- Joins a worm reducer to a bearing cartridge and stops it from turning with its shaft.
- Datum: the reducer's mounting face and output axis.
- Reducer: 60 mm spigot, 2.5 mm high; four M6 threads on a 75 mm circle at 45 degrees. Its case reaches 51.5 mm from the axis on the side of the posts.
- Cartridge: a 60 mm round end that stops 4 mm from the reducer's face.
- Two 20 mm posts end 8 mm from that face, with M8 threads. They stand 62 mm to one side of the axis and 50 mm apart. Their screws are driven from the reducer's side.
- Torque reaction up to 46 N m, plus the hanging gearmotor.
- Needed: 120 a year.

Reducer and cartridge have the same 60 mm diameter, so one straight bore centres both, entered from opposite sides. In 8 mm plate the cartridge goes in 4 mm and the spigot 2.5, which leaves 1.5 mm between them.

The blank is laser-cut from S235. The bore is then machined, because it sets the alignment, and chamfered 0.5 mm on both sides to lead the parts in.

The outline is a 90 mm disc for the reducer's screws, with a lug 74 mm wide toward the posts. The post screws lie clear of the reducer's case, so a straight driver reaches them and the gearmotor comes off by two screws. At 67 mm from the axis, 46 N m is about 340 N on each post. The reducer's screws pass through 6.6 mm holes, the posts' through 9 mm.

The part in build123d (millimetres):

```python
"""Reducer flange. z = 0 lies on the reducer. Its bore takes the reducer's spigot from one side and the cartridge from the other."""

import math
from build123d import *

LEAD_IN = 0.5
CLEAR = {5: 5.5, 6: 6.6, 8: 9, 10: 11}  # ISO 273 clearance holes
MOUNT_D = 90
MOUNT_T = 8
POST_D = 20
POST_OUT = 62
POST_PITCH = 50
REDUCER_SPIGOT = 60
REDUCER_PCD = 75


def polar(r, degrees):
    return r * math.cos(math.radians(degrees)), r * math.sin(math.radians(degrees))


def ring_of(pcd, count, start=0):
    return [polar(pcd / 2, start + 360 * k / count) for k in range(count)]


REDUCER_HOLES = ring_of(REDUCER_PCD, 4, 45)
POST_PLACES = [(-POST_OUT, side * POST_PITCH / 2) for side in (-1, 1)]

land = POST_D / 2 + 2
with BuildPart() as flange:
    with BuildSketch():
        Circle(MOUNT_D / 2)
        RectangleRounded(POST_OUT + land, POST_PITCH + 2 * land, land, align=(Align.MAX, Align.CENTER))
    extrude(amount=MOUNT_T)
    with Locations(Pos(0, 0, MOUNT_T), Rot(180, 0, 0)):
        CounterSinkHole(REDUCER_SPIGOT / 2, REDUCER_SPIGOT / 2 + LEAD_IN, counter_sink_angle=90)
    for d, places in ((CLEAR[6], REDUCER_HOLES), (CLEAR[8], POST_PLACES)):
        with Locations(*places):
            Hole(d / 2)

result = flange.part
```
